Inside a plastic motor mount with an inner diameter of 26.8 mm, something must spread the load of four M3 x 8 screws, whose heads are 5.5 mm across, and carry off some of the motor's heat. The screws stand on a 19 mm circle round the shaft's axis and pass through metal spacers, 6 mm across and 3 mm long, that lie flush in the mount's face; beyond them the motor's threads are 4 mm deep. The face also has a central bore of 8.4 mm and four 4.6 mm vents, 7.6 mm from the axis both ways and midway between the screws, which must stay open for air and leads. The need is 200 a year.

Heat and clamping both call for metal, and the shape is flat, so this is a laser-cut disc of aluminium 5052, tumbled to take the edges off where leads pass.

Its thickness follows from the screws. With 3 mm of spacer and 1.5 mm of plate, an 8 mm screw enters the motor by 3.5 mm and stops short of the thread's 4 mm depth.

The disc is 26 mm across, which leaves 0.4 mm all round in the mount. The screw heads reach out to 12.25 mm from the axis, so they rest wholly on metal. The bore matches the mount's 8.4 mm. At the vents I cut notches 4.6 mm wide that run out through the rim: they leave each vent fully open. The plate bridges the four spacers and backs the plastic face between them.

CAD program (CadQuery, mm):

```python
"""Motor plate. Inside the cup: holds its face against the motor, and sheds the motor's heat."""

import math
import cadquery as cq

MOTOR_PCD = 19
CUP_BORE = 8.4
CUP_VENT = 4.6
VENT_OFF = 7.6
PLATE_D = 26
PLATE_T = 1.5

plate = (
    cq.Workplane("XY")
    .circle(PLATE_D / 2)
    .circle(CUP_BORE / 2)
    .extrude(PLATE_T)
    .faces(">Z")
    .workplane(origin=(0, 0, PLATE_T))
    .polarArray(MOTOR_PCD / 2, 0, 360, 4)
    .hole(3.3)
    .faces(">Z")
    .workplane(origin=(0, 0, PLATE_T))
    .polarArray(math.hypot(VENT_OFF, VENT_OFF) + CUP_VENT / 2, 45, 360, 4)
    .slot2D(2 * CUP_VENT, CUP_VENT)
    .cutThruAll()
)

result = plate
```
